Design the spring catch that locks a slide-in power supply into its bay and lets go under a thumb. Datum: case's left outer face x 0, module front y 0, catch's mid height z 0 (mm).

- It lies inside the left wall, 0.8 thick, on 2.4 rivets at y 46 and 66, z 0.
- Wall slots for the catching parts: y 4.5–14.5, z 4.3–10.5 above and below the middle.
- The bay's sheet has an opening from y 5 to 15, up to 1 mm off the wall. The catch must snap in by itself as the module is pushed rearward, and hold a 150 N pull.
- A plastic thumb tab, 21 long, is pushed on from the front. Its rear face is at y −10.5, its middle at x 7; its groove is 0.8 x 9.5 and 14.5 deep.
- The front panel, at y 0–0.8, has a notch 13.8 high that ends at x 7.6.
- Thumb force 20 N at most.
- 200,000 a year.

Catch, spring and tab carrier are one strip of stainless spring steel 301, 0.8 thick, from a progressive die. That saves a pivot and a separate spring.

Two wings bend out at 40° through the slots and stand 2.0 proud of the wall, so at least 1.0 holds behind the bay's sheet. Their front edges are square and take 75 N each in the plane of the metal. Their rear edges slope, and the bay pushes them in.

The spring part is 17 wide. As a cantilever from the front rivet it needs about 6 N at the tab, 67 mm away, to sink the wings, plus preload. At the notch's edge, after 6.0 of travel, it takes about 15 N. The stress at the rivet hole is then some 650 MPa, which spring-hard strip bears.

Ahead of the panel the strip jogs inward to x 7 and ends in a tang with two barbs a side, which bite into the tab. Bend radii are 3.2, four thicknesses.

CAD program (OpenSCAD, mm):

```openscad
// Latch leaf. As it lies against the wall, toward which it is sprung; its middle height is z = 0.

$fn = 96;

T = 0.8;  // sheet
RIVET_HOLE = 2.5;
LEAF_T = 0.8;
LEAF_R = 3.2;
LEAF_W = 12.4;
LEAF_RIVETS = [46, 66];
LEAF_END = 71;
ROOT_W = 17;
WAIST_W = 9;
LEAF_JOG_Y = -5;
LEAF_JOG_ANGLE = 70;
TOOTH_Y = [5.5, 13.5];
TOOTH_Z = [4.9, 9.9];
TOOTH_LEG = 3.2;
TOOTH_ANGLE = 40;
TANG_W = 9;
TANG_LEN = 14;
BARB = 0.4;
TAB_X = 7;
TAB_Y = -10.5;

eps = 0.01;

x = T + LEAF_T / 2;
front = TOOTH_Y[0];
rear = TOOTH_Y[1];
relief = 2 * LEAF_T;
jog = (TAB_X - x) / tan(LEAF_JOG_ANGLE);
tip = TAB_Y - TANG_LEN;

a = TOOTH_ANGLE;
setback = (LEAF_R + LEAF_T / 2) * tan(a / 2);
z = TOOTH_Z[0] + setback;
tip_x = x - (setback + TOOTH_LEG) * sin(a);
tip_z = z + (setback + TOOTH_LEG) * cos(a);

function reversed(list) = [for (i = [len(list) - 1:-1:0]) list[i]];

// Unit vector to the right of a heading.
function right(heading) = [sin(heading), -cos(heading)];

// Right-hand face of a bent sheet whose middle runs through the points.
function face(points, t, r) =
    let (
        last = len(points) - 1,
        mid_r = r + t / 2,
        ways = [for (i = [0:last - 1]) let (d = points[i + 1] - points[i]) atan2(d.y, d.x)]
    )
    [
        points[0] + t / 2 * right(ways[0]),
        for (i = [1:last - 1])
            let (
                way = ways[i - 1],
                turn = ways[i] - way,
                start = points[i] - mid_r * tan(abs(turn) / 2) * [cos(way), sin(way)],
                centre = start - sign(turn) * mid_r * right(way),
                steps = ceil($fn * abs(turn) / 360)
            )
            for (k = [0:steps])
                centre + (sign(turn) * mid_r + t / 2) * right(way + turn * k / steps),
        points[last] + t / 2 * right(ways[last - 1])
    ];

// Section of a bent sheet whose middle runs through the points.
module bent(points, t, r) {
    // out along one face, back along the other
    polygon(concat(face(points, t, r), face(reversed(points), t, r)));
}

// Plate drawn in y and z, its thickness centred on the given x.
module plate(at, t) {
    translate([at, 0, 0])
        rotate([90, 0, 90])
            linear_extrude(t, center = true)
                children();
}

module strip() {
    linear_extrude(LEAF_W, center = true)
        bent(
            [[x, LEAF_END], [x, LEAF_JOG_Y], [TAB_X, LEAF_JOG_Y - jog], [TAB_X, TAB_Y]],
            LEAF_T,
            LEAF_R
        );
}

module root(chamfer = 1.5) {
    plate(x, LEAF_T)
        polygon([
            [rear, -ROOT_W / 2],
            [LEAF_END - chamfer, -ROOT_W / 2],
            [LEAF_END, -ROOT_W / 2 + chamfer],
            [LEAF_END, ROOT_W / 2 - chamfer],
            [LEAF_END - chamfer, ROOT_W / 2],
            [rear, ROOT_W / 2]
        ]);
}

module waist() {
    plate(x, LEAF_T + 2 * eps)
        for (side = [-1, 1])
            translate([(front + rear) / 2, side * (WAIST_W / 2 + ROOT_W) / 2])
                square([rear - front + 2 * relief, ROOT_W - WAIST_W / 2], center = true);
}

// the teeth are wings, bent out through the wall; their square front edges catch
module teeth() {
    difference() {
        translate([0, rear, 0])
            rotate([90, 0, 0])
                linear_extrude(rear - front)
                    bent([[tip_x, -tip_z], [x, -z], [x, z], [tip_x, tip_z]], LEAF_T, LEAF_R);
        // and their rear edges are ramps
        ramp();
        mirror([0, 0, 1]) ramp();
    }
}

module ramp() {
    translate([tip_x, 0, tip_z])
        rotate([0, -a, 0])
            plate(0, 2 * LEAF_T)
                polygon([
                    [front + 1, 0],
                    [rear, -TOOTH_LEG],
                    [rear + eps, -TOOTH_LEG],
                    [rear + eps, eps],
                    [front + 1, eps]
                ]);
}

// tang, with two barbs a side
module tang() {
    half = [
        [TAB_Y + eps, TANG_W / 2],
        for (y = [TAB_Y - 4, TAB_Y - 9])
            each [[y, TANG_W / 2], [y, TANG_W / 2 + BARB], [y - 3, TANG_W / 2]],
        [tip, TANG_W / 2 - 1]
    ];
    plate(TAB_X, LEAF_T)
        polygon(concat(half, [for (p = reversed(half)) [p.x, -p.y]]));
}

module rivet_holes() {
    plate(x, LEAF_T + 2 * eps)
        for (y = LEAF_RIVETS)
            translate([y, 0])
                circle(d = RIVET_HOLE);
}

difference() {
    union() {
        difference() {
            union() {
                strip();
                root();
            }
            waist();
        }
        teeth();
        tang();
    }
    rivet_holes();
}
```
